This is the link between a driven arm and the wrist of a writing linkage. It also carries the pen.

Requirements, in mm from the elbow's axis:
- Elbow: a spherical bearing, outer ring 12 across and 3 wide, which must sit firmly in the link.
- Wrist: an M4 screw at 130. Another link turns just 0.5 above this one there.
- Pen holder: lies under the link and is held by the wrist screw and by an M3 screw at 116, which keeps it from turning.
- The pen stands 40 from the wrist and presses on the paper with up to 3 N; its tip should sink or rise by less than 0.2 through this link's flex.
- The link reverses direction with every stroke, so it should be light.
- 150 a year, for office use.

Low mass and a flat upper face both point to a plain strip. It is laser-cut from 3.04 mm 6061 aluminium, as thick as the bearing ring is wide, and anodised black. It weighs about 17 g.

The elbow's seat is reamed to 11.97, which grips the 12 mm ring. An end radius of 8.5 leaves 2.5 of metal around it. Both pivot holes are finished in one jig, so that the 130 between them holds; the wrist's is 4.1.

The strip widens from 13 behind the elbow to 17 at the wrist, where the load is highest. There 3 N x 40 mm = 0.12 N m gives about 6 MPa beside the hole. The wrist end turns by M L/3EI, which moves the pen's tip by 0.08. A 3.4 hole at 116 takes the holder's second screw.

The part in CadQuery (millimetres):

```python
"""Left forearm."""

import cadquery as cq

LINK = 3.04
CLEAR = {3: 3.4, 4: 4.5, 5: 5.5}
LEFT_FOREARM = 130
BALL_OUT = 12
BALL_SEAT = BALL_OUT - 0.03
HOLDER_SCREW_BACK = 14

discs = cq.Workplane("XY").pushPoints([(0, 0), (LEFT_FOREARM, 0)]).circle(8.5).extrude(LINK)

result = (
    cq.Workplane("XY")
    .polyline([(0, 6.5), (LEFT_FOREARM, 8.5), (LEFT_FOREARM, -8.5), (0, -6.5)])
    .close()
    .extrude(LINK)
    .union(discs)
    .faces(">Z")
    .workplane(origin=(0, 0, 0))
    .pushPoints([(0, 0)])
    .hole(BALL_SEAT)
    .pushPoints([(LEFT_FOREARM, 0)])
    .hole(4.1)
    .pushPoints([(LEFT_FOREARM - HOLDER_SCREW_BACK, 0)])
    .hole(CLEAR[3])
)
```
